The hull and deck of our survey boat meet edge to edge, 1 mm apart, and need a backing strip inside, glued to both. This one runs down the port side between two neighbouring strips, whose butts lie 140 and 830 mm from the bow.

Take the hull's trimmed edge as datum. The outside half-breadth there is 166 mm at y 138, 233 at 298, 247 at 560 and 248 at 735; the hull wall is 4.5 mm. Below the edge the hull's inside leans inboard by roughly 19° at the fore end, 11° at y 300 and 3 to 5° from amidships aft. Above it the deck turns in by 20° or more, and its underside comes as low as 17 mm above the edge under the handle recess. Its wall is 5 mm on average and 5.7 at most.

Spacers hooked over the hull's edge carry the strip by its foot and hold it 3 mm off the hull. The deck is lowered from above onto wet adhesive. A pull on the handle bends the joint by 26 N mm per millimetre of seam. We need 200 a year.

The strip has to follow a curve in plan and a changing lean, so I form it from ASA sheet over a raised tool and trim both legs and the ends. Being the same plastic as the shells, it takes the same adhesive.

It is 3 mm thick. At 26 N mm per millimetre the bending stress is 26/(3²/6) = 17 MPa, against about 42 at yield.

The lower leg reaches 20 mm down the hull and the upper one 15 mm above its edge, just under the handle recess. Both stand about 3 mm off the skins, less at the head under the recess, which leaves a bed of adhesive even where the deck forms 0.7 mm thicker. The upper leg leans in at least 30°, so the descending deck presses into the adhesive instead of scraping it off. A knuckle of 8 mm radius on the skin side joins the legs. Each end stops 1.5 mm short of its butt line, to leave room for glue and for a strip that forms thick.

CAD program (build123d, mm):

```python
"""Port seam strip."""

import math
from functools import cache
from itertools import accumulate
from build123d import *

LENGTH = 950
HULL_WALL, DECK_WALL, HATCH_WALL = 4.5, 5, 6
SEAM_Z, SEAM_RISE = 181, 1.7  # height at the bow; degrees up toward the stern
STERN_R, TRANSOM_R = 33, 10  # corners at the seam; edge round the bottom
TRANSOM_RAKE = 1.5  # degrees; with the seam's rise it gives the transom 3.2 of draft on its tool
GUNWALE, GUNWALE_DRAFT, BULGE = 9, 3, 13
FILLET, COVE = 6.5, 3.5  # least outside and inside radius of the shells' steps
SEAM_LINE = ((0, 0), (32, 7), (72, 30), (119, 77), (166, 138), (205, 210), (233, 298), (244, 410), (247, 560), (248, 735), (244, 917))
RUNNER = ((0, 58, 107), (15, 61, 105), (37, 76, 98), (70, 109, 85), (106, 158, 71), (142, 222, 56), (174, 305, 42), (197, 410, 30), (210, 555, 21), (212, 732, 17), (204, 917, 15))
ROOF_OUT = ((0, 80, 84), (12, 83, 83), (29, 96, 83), (54, 125, 82), (84, 172, 80), (113, 234, 78), (140, 314, 76), (160, 415, 73), (172, 557, 68), (177, 733, 62), (177, 917, 57))
ROOF_IN = ((0, 103, 64), (9, 106, 64), (21, 118, 66), (39, 145, 71), (62, 188, 76), (84, 246, 80), (99, 323, 81), (108, 420, 78), (112, 559, 71), (114, 734, 63), (114, 917, 57))
CHINE = ((0, 135, 41), (6, 137, 40), (13, 147, 36), (21, 169, 28), (33, 206, 18), (48, 259, 9), (64, 332, 3), (78, 425, 0), (88, 561, 0), (94, 735, 0), (99, 917, 0))
FLAT = ((0, 330, 0), (6, 331, 0), (13, 336, 0), (22, 348, 0), (32, 368, 0), (42, 398, 0), (50, 440, 0), (56, 500, 0), (60, 600, 0), (62, 745, 0), (62, 917, 0))
BLENDS = (0.15, 0.12, 0.72, 0.55, 0.5, 0.72, 0.7, 1)  # where one round of a section hands over to the next, along each leg
DECK_HEIGHT = ((163, 235), (225, 241), (325, 245), (440, 245), (710, 239), (841, 237))
SHOULDER = ((0, 55), (70, 30), (135, 24), (290, 32), (400, 30), (485, 15), (700, 13), (950, 12))
PAD_Y, PAD_Z, PAD_D, PAD_FLANK = 132, 239, 110, 50  # the flank in degrees
QUARTER_X, QUARTER_Y, QUARTER_H = 165, 735, 5  # a ridge on each quarter, from the handle recess to the scoop
SWELL_Y, SWELL_H = 875, 3  # the deck rises again toward the transom
FLOOR_Z = 224  # handle recesses and stern scoops
RECESS_FORE, RECESS_AFT, RECESS_RAMP, RECESS_SKEW = 455, 686, 55, 0.25
SCOOP_X, SCOOP_Y, SCOOP_R = 162, 868, 30
GUTTER_W, GUTTER_DEPTH = 3, 5  # outside and under the hatch's edge
HATCH_Y, HATCH_Z, HATCH_FALL = 163, 254, 2.1  # its edge at the nose; degrees down toward the stern
HATCH_LINE = ((0, 0), (49, 12), (92, 57), (120, 117), (141, 209), (148, 326), (150, 459), (150, 551), (145, 612), (130, 648), (100, 669), (53, 677), (0, 678))
HATCH_H = 22
SKIRT_DRAFT = 12
GASKET_GAP = 7.2
LEDGE_Z = HATCH_H - HATCH_WALL - GASKET_GAP
COAMING_PLAY = 2
COAMING_R = 7
COAMING_COVE = 3
SOCKET_Y = 902
STRIP_T, STRIP_DOWN, STRIP_UP, STRIP_UP_AFT, STRIP_R = 3, 20, 15, 9, 8  # lower aft, where the scoops come down
STRIP_LEAN = 30  # degrees that the upper leg leans in at least, so that the deck doesn't scrape the adhesive off it
STRIP_BED = 3  # the spacers hold it on the hull, however thick a strip forms; the deck forms 5.7 thick at most, which leaves 2, and 1 at the strips' heads under recesses and scoops
STRIP_FORE_JOINT, STRIP_AFT_JOINT, STRIP_PLAY = 140, 830, 3  # strips as thick as their sheet take up 6.3 of the four butts' 12
SEAM_GAP = 1  # adhesive between the trimmed edges, where it is faired and polished
SEAM_STRETCHES = (0, 24, 64, 104, 138, 154, 172, 200)  # the stations, from stem to stern, between which strips and beads are faired
TRANSOM_TOP, RAKE = SEAM_Z + LENGTH * math.tan(math.radians(SEAM_RISE)), math.tan(math.radians(TRANSOM_RAKE))
SEAM = Plane((0, 0, SEAM_Z)).rotated((SEAM_RISE, 0, 0))
DECK_RIM = SEAM.offset(SEAM_GAP)
LID = Plane((0, HATCH_Y, HATCH_Z)).rotated((-HATCH_FALL, 0, 0))
UP = Vector(0, 0, 1)
HANGING = (Align.CENTER, Align.CENTER, Align.MAX)


def height_of(plane, y):
    return plane.origin.Z + (y - plane.origin.Y) * plane.y_dir.Z / plane.y_dir.Y


def eased(t):
    t = min(max(t, 0), 1)
    return t * t * (3 - 2 * t)


def tabled(table, y):
    """The table's value at y, with its knuckles faired out."""
    def straight(y):
        y = min(max(y, table[0][0]), table[-1][0])
        return next(p + (q - p) * (y - a) / (b - a) for (a, p), (b, q) in zip(table, table[1:]) if y <= b)

    return sum(straight(y + d) * (50 - abs(d)) for d in range(-45, 50, 5)) / 500


def lower(a, b, blend):
    """The lower of two skins, with the edge between them rounded."""
    return min(a, b) - max(blend - abs(a - b), 0) ** 2 / (4 * blend)


def ogee(distance, rise, first, second):
    """The share of a step that is done at this distance from its edge: a round of radius first, then one of radius second."""
    run = math.sqrt(2 * (abs(rise) + 1) * (first + second))
    t, turn = min(max(distance / run, 0), 1), first / (first + second)
    return t * t / turn if t < turn else 1 - (1 - t) ** 2 / (1 - turn)


def arc_at(start, corner, end, t):
    weight = math.cos(math.radians((corner - start).get_angle(end - corner)) / 2)
    a, b, c = (1 - t) ** 2, 2 * weight * t * (1 - t), t * t
    return (start * a + corner * b + end * c) / (a + b + c)


def curve(points, ways=None):
    return Edge.make_spline(points, ways, parameters=[0, *accumulate((b - a).length for a, b in zip(points, points[1:]))], scale=False)


def faired(line, steps):
    """Points on a fair curve through one line of the table of offsets, steps of them to a station."""
    points = [Vector(-p[0], *p[1:]) for p in line[:0:-1]] + [Vector(*p) for p in line]
    batten = Edge.make_spline(points, parameters=list(range(len(points)))).geom_adaptor()
    return [Vector(batten.Value(len(line) - 1 + k / steps)) for k in range((len(line) - 1) * steps + 1)]


def mirrored(sections):
    return [[Vector(-p.X, p.Y, p.Z) for p in row] for row in sections]


def inside_of(sections, wall):
    """The sections one wall further in."""
    def tangent(a, p, b):
        u, v = p - a, b - p
        return u * v.dot(v) + v * u.dot(u) if u.length and v.length else u + v

    rows = [*mirrored(sections[1:2]), *sections, *(mirrored(sections[-2:-1]) if abs(sections[-1][0].X) < 0.01 else sections[-1:])]
    moved = []
    for before, row, after in zip(rows, rows[1:], rows[2:]):
        along = [tangent(a, p, b) for a, p, b in zip(row[:1] + row, row, row[1:] + row[-1:])]
        moved.append([p + t.cross(tangent(a, p, b)).normalized() * wall for a, p, b, t in zip(before, row, after, along)])
    return moved


def trimmed(row, rim, spread=1):
    """The section from where it meets the plane rim, with its first points spread anew."""
    depths = [(p - rim.origin).dot(rim.z_dir) for p in row]
    k = next(k for k in range(1, len(row)) if depths[k] * depths[-1] > 0)
    start = k - depths[k] / (depths[k] - depths[k - 1])
    places = [start + (spread - start) * j / spread for j in range(spread)]
    return [row[int(u)] + (row[int(u) + 1] - row[int(u)]) * (u - int(u)) if u > 0 else row[0] + (row[1] - row[0]) * u for u in places] + row[spread:]


@cache
def seam_outline():
    """The port half of the seam, seen from above."""
    side = faired(SEAM_LINE, 5)
    x = side[-1].X - STERN_R
    corner = Edge.make_tangent_arc(side[-1], (0, 1), (x, LENGTH))
    return Wire([curve(side, [(1, 0), (0, 1)]), corner, Edge.make_line((x, LENGTH), (0, LENGTH))])


@cache
def hatch_outline():
    """The port half of the hatch's edge."""
    return curve([Vector(p) for p in HATCH_LINE], [(1, 0), (-1, 0)])


def rounded_wall(foot, height, draft, radius):
    """Inset and height up a drafted wall that turns into a flat top."""
    lean = math.radians(draft)
    z = height - radius * (1 - math.sin(lean))
    centre = foot + z * math.tan(lean) + radius * math.cos(lean)
    turns = [lean + (math.pi / 2 - lean) * k / 6 for k in range(7)]
    return [(centre - radius * math.cos(t), height - radius * (1 - math.sin(t))) for t in turns]


@cache
def hull_sections():
    """From the gunwale over the runner and through the tunnel to the flat, at each station."""
    sections = []
    seam_line = faired(SEAM_LINE, 12)
    for k, (seam, runner, roof_out, roof_in, chine, flat) in enumerate(zip(seam_line, *(faired(line, 12) for line in (RUNNER, ROOF_OUT, ROOF_IN, CHINE, FLAT)))):
        out = (seam_line[min(k + 1, len(seam_line) - 1)] - seam_line[k - 1]).cross(UP).normalized() if k else Vector(0, -1, 0)
        seam, rising = seam + UP * height_of(SEAM, seam.Y), UP + out * math.tan(math.radians(GUNWALE_DRAFT))
        gunwale = seam - rising * GUNWALE
        bilge = (gunwale + runner) / 2 + out * BULGE * eased(seam.Y / 500)
        forefoot = Vector((chine.X + flat.X) / 2, (chine.Y + flat.Y) / 2, 0)
        corners = [seam, gunwale, bilge, runner, roof_out, roof_in, chine, forefoot, flat]
        joints = [a + (b - a) * share for a, b, share in zip(corners, corners[1:], BLENDS)]
        rounds = [arc_at(a, corner, b, t / 7) for a, corner, b in zip(joints, corners[1:], joints[1:]) for t in range(7)]
        sections.append([seam, *rounds, flat])
    # The last sections turn in to the transom, widely at the seam and tightly round the bottom.
    last, start = sections[-1], SEAM_LINE[-2][1]
    radii = [TRANSOM_R + (STERN_R - TRANSOM_R) * eased((p.Z - 50) / 150) * (p.X > RUNNER[-1][0]) for p in last]
    sections = [[p + Vector(0, (STERN_R - r) * max(p.Y - start, 0) / (LENGTH - STERN_R - start), 0) for p, r in zip(row, radii)] for row in sections]
    last = sections[-1]
    sections.insert(-1, [p + (q - p) * 0.4 for p, q in zip(last, sections[-2])])
    sections.insert(-1, [p + (q - p) * 0.4 for p, q in zip(last, sections[-2])])
    inward = [(a - b).cross(Vector(0, 1, 0)).normalized() for a, b in zip(last[:1] + last, last[1:] + last[-1:])]
    inward[-1] = UP
    for turn in (math.radians(10 * k) for k in range(1, 10)):
        sections.append([p + (Vector(n.X, 0, n.Z) * TRANSOM_R - Vector(r - TRANSOM_R, 0, 0)) * (1 - math.cos(turn)) + Vector(0, r * math.sin(turn), 0) for p, n, r in zip(last, inward, radii)])
    return [[p - Vector(0, RAKE * (height_of(SEAM, p.Y) - p.Z) * eased((p.Y - start) / (LENGTH - STERN_R - start)), 0) for p in row] for row in sections]


@cache
def hull_rows(wall):
    """The hull's sections one wall further in, up to the seam."""
    *rows, transom = inside_of(hull_sections(), -wall)
    rows = [[*row[:-1], Vector(row[-1].X, row[-1].Y, wall)] if row[-1].Y < SEAM_LINE[-1][1] else row for row in rows]
    return [trimmed(row, SEAM) for row in (*rows, [Vector(p.X, LENGTH - wall - RAKE * (TRANSOM_TOP - p.Z), p.Z) for p in transom])]


def deck_height(x, y, crown, outside):
    """The crown's height with the deck's features worked in; outside: how far from the hatch's edge."""
    # Bow pad
    pad = lower(PAD_Z, PAD_Z - (math.hypot(x, y - PAD_Y) - PAD_D / 2) * math.tan(math.radians(PAD_FLANK)), 5)
    z = -lower(-crown, -pad, 2)
    # Gutter round the hatch
    gutter = lower(z, height_of(LID, y) - GUTTER_DEPTH, 3)
    z = gutter + (z - gutter) * ogee(outside - GUTTER_W, z - gutter, COVE, FILLET + 2)
    # Handle recess: a step forward, a ramp aft
    floor, skew = lower(z, FLOOR_Z, 6), outside * RECESS_SKEW
    z = floor + (z - floor) * max(ogee(RECESS_FORE - skew - y, 20, COVE, FILLET + 2), eased((y - RECESS_AFT - skew) / RECESS_RAMP))
    # Stern scoop
    floor = lower(z, FLOOR_Z, 6)
    beyond = math.hypot(max(SCOOP_X + SCOOP_R - x, 0), max(SCOOP_Y + SCOOP_R - y, 0)) - SCOOP_R
    return floor + (z - floor) * ogee(beyond, 12, 2 * COVE, 2 * FILLET)


@cache
def deck_sections(count=300, steps=52):
    """From the seam over the shoulder and the gutter, and up the coaming to the hatch's ledge."""
    sections, hatch, lean = [], LID * hatch_outline(), math.tan(math.radians(SKIRT_DRAFT))
    foot = (HATCH_WALL + COAMING_PLAY) * math.hypot(1, lean)
    ledge = [*rounded_wall(foot, LEDGE_Z, SKIRT_DRAFT, COAMING_R), *((inset, LEDGE_Z) for inset in (17, 18, 19))]
    seams, lips = [seam_outline() @ (k / count) for k in range(count + 1)], [tuple(hatch @ (k / 600))[:2] for k in range(601)]
    facing = [(4 * k, min(range(601), key=lambda i: math.dist(lips[i], (p.X, p.Y))) / 600) for k, p in list(enumerate(seams))[::6]]
    facing = [(-a, -b) for a, b in facing[2:0:-1]] + facing + [(8 * count - a, 2 - b) for a, b in facing[-2:-4:-1]]
    for k, seam in enumerate(seams):
        seam_z = height_of(SEAM, seam.Y)
        along = min(max(0.8 * tabled(facing, 4 * k) + 0.2 * k / count, 0), 1)
        lip, inward = hatch @ along, LID.z_dir.cross(hatch % along)
        width = math.hypot(lip.X - seam.X, lip.Y - seam.Y)
        way = Vector(lip.X - seam.X, lip.Y - seam.Y, 0) / width
        rise, shoulder = tabled(DECK_HEIGHT, lip.Y) - seam_z, tabled(SHOULDER, seam.Y)
        row = []
        for t in (j / steps for j in range(steps + 1)):
            d = (width - COAMING_COVE) * (0.6 * eased(t) + 0.2 * t * (1 + t))
            x, y = seam.X + way.X * d, seam.Y + way.Y * d
            swell = QUARTER_H * eased((x - QUARTER_X) / 40) * eased((y - QUARTER_Y) / 50) * eased((SOCKET_Y - y) / 40) + SWELL_H * eased((y - SWELL_Y) / 45)
            row.append(Vector(x, y, deck_height(x, y, seam_z + (rise + swell) * d / (d + shoulder) * (width + shoulder) / width, (width - d) * way.dot(inward))))
        at = lambda inset, z: lip + inward * inset + LID.z_dir * z
        low, high = row[-1].Z - lip.Z, ledge[0][1]
        side = [at(foot + z * lean, z) for z in (low + (high - low) * share for share in (0, 0.55, 0.64, 0.73, 0.82, 0.91))]
        cove = [arc_at(row[-1], side[0], side[1], t / 5) for t in (1, 2, 3, 4)]
        sections.append([*row, *cove, *side[1:], *(at(*p) for p in ledge)])
    return sections


@cache
def deck_rows(wall):
    return [trimmed(row, DECK_RIM, 20) for row in inside_of(deck_sections(), wall)]


def strip_up(y):
    return STRIP_UP + (STRIP_UP_AFT - STRIP_UP) * eased((y - STRIP_AFT_JOINT) / 40)


@cache
def seam_stations(count=SEAM_STRETCHES[-1]):
    """Places along the port half of the seam and the way along it there, each as x + iy."""
    flat = lambda p: complex(p.X, p.Y / SEAM.y_dir.Y)
    return [(flat(seam_outline() @ (k / count)), (way := flat(seam_outline() % (k / count))) / abs(way)) for k in range(count + 1)]


def seam_line(rows, height):
    """A skin's inset from the seam's outline at each station, with the height(y) at which it is taken."""
    def crossing(line, measure):
        a, b = next((a, b) for a, b in zip(line, line[1:]) if measure(b) > 0 and measure(a) < 1e-3)
        return a + (b - a) * (measure(a) / (measure(a) - measure(b)))

    points = [crossing([p - SEAM.origin for p in row[:30]], lambda p: abs(p.dot(SEAM.z_dir)) - abs(height(p.dot(SEAM.y_dir)))) for row in rows]
    line = [complex(p.X, p.dot(SEAM.y_dir)) for p in points]
    line = [complex(-10, line[0].imag), *line, complex(-10, line[-1].imag)]
    return [(crossing([(p - at) / way for p in line], lambda p: p.real).imag, height(at.imag)) for at, way in seam_stations()]


@cache
def hull_lap(wall):
    """The hull's inside, from the strips' foot up to its trimmed edge."""
    return [seam_line(hull_rows(wall), lambda y: -STRIP_DOWN * k / 5) for k in range(5, -1, -1)]


@cache
def deck_lap(wall):
    """The deck's inside, from its trimmed edge up to the strips' head."""
    return [seam_line(deck_rows(wall), lambda y: SEAM_GAP + (strip_up(y) - SEAM_GAP) * k / 4) for k in range(5)]


def strip_lines(depth, span=None):
    """A face of the strips, so far inside the skins: its foot, five lines round its knuckle, and its head; span: other heights for foot and head."""
    sections, hull, deck = [], hull_lap(HULL_WALL), deck_lap(DECK_WALL)
    for foot, low, high, head in zip(hull[0], hull[-1], deck[0], deck[-1]):
        leans = [math.atan((b[0] - a[0]) / (b[1] - a[1])) for a, b in ((foot, low), (high, head))]
        leans[1] = max(leans[1], math.radians(STRIP_LEAN))
        leg = lambda k, z, depth: (low, high)[k][0] + (z - (low, high)[k][1]) * math.tan(leans[k]) + depth / math.cos(leans[k])
        z = (leg(0, 0, STRIP_BED + STRIP_R) - leg(1, 0, STRIP_BED + STRIP_R)) / (math.tan(leans[1]) - math.tan(leans[0]))
        centre, radius = leg(0, z, STRIP_BED + STRIP_R), STRIP_BED + STRIP_R - depth
        knuckle = [(centre - radius * math.cos(t), z + radius * math.sin(t)) for t in (leans[0] + (leans[1] - leans[0]) * k / 4 for k in range(5))]
        under, over = span or (foot[1], head[1])
        sections.append([(leg(0, under, depth), under), *knuckle, (leg(1, over, depth), over)])
    return list(zip(*sections))


def seam_section(station, runs):
    """The edges of a section at one station: a curved one through each run of lines, and a straight one from each run to the next."""
    at, way = seam_stations()[station]
    runs = [[Vector((p := at + way * 1j * inset).real, p.imag, z) for inset, z in (line[station] for line in run)] for run in runs]
    edges = []
    for run, after in zip(runs, runs[1:]):
        edges += [Edge.make_spline(run, parameters=list(range(len(run))))] if len(run) > 1 else []
        edges.append(Edge.make_line(run[-1], after[0]))
    return Wire(edges)


def seam_ring(*runs):
    """A ring right round the seam, lofted through sections of these runs of lines."""
    sections = [seam_section(k, [*runs, runs[0][:1]]) for k in range(len(seam_stations()))]
    half = [face for start, end in zip(SEAM_STRETCHES, SEAM_STRETCHES[1:]) for face in Shell.make_loft(sections[start : end + 1]).faces()]
    return Solid(Shell(half + [face.mirror(Plane.YZ) for face in half])).fix()


def strip_runs(lines):
    return [lines[:1], lines[1:-1], lines[-1:]]


@cache
def strip_ring():
    return seam_ring(*strip_runs(strip_lines(STRIP_BED)), *strip_runs(strip_lines(STRIP_BED + STRIP_T)[::-1]))


x = LENGTH / 2
fore = STRIP_FORE_JOINT
aft = STRIP_AFT_JOINT
top = 2 * STRIP_UP

with BuildPart() as piece:
    add(strip_ring())
    with Locations((x, (fore + aft) / 2, top)):
        Box(LENGTH, aft - fore - STRIP_PLAY, 100, align=HANGING, mode=Mode.INTERSECT)

result = piece.part
```
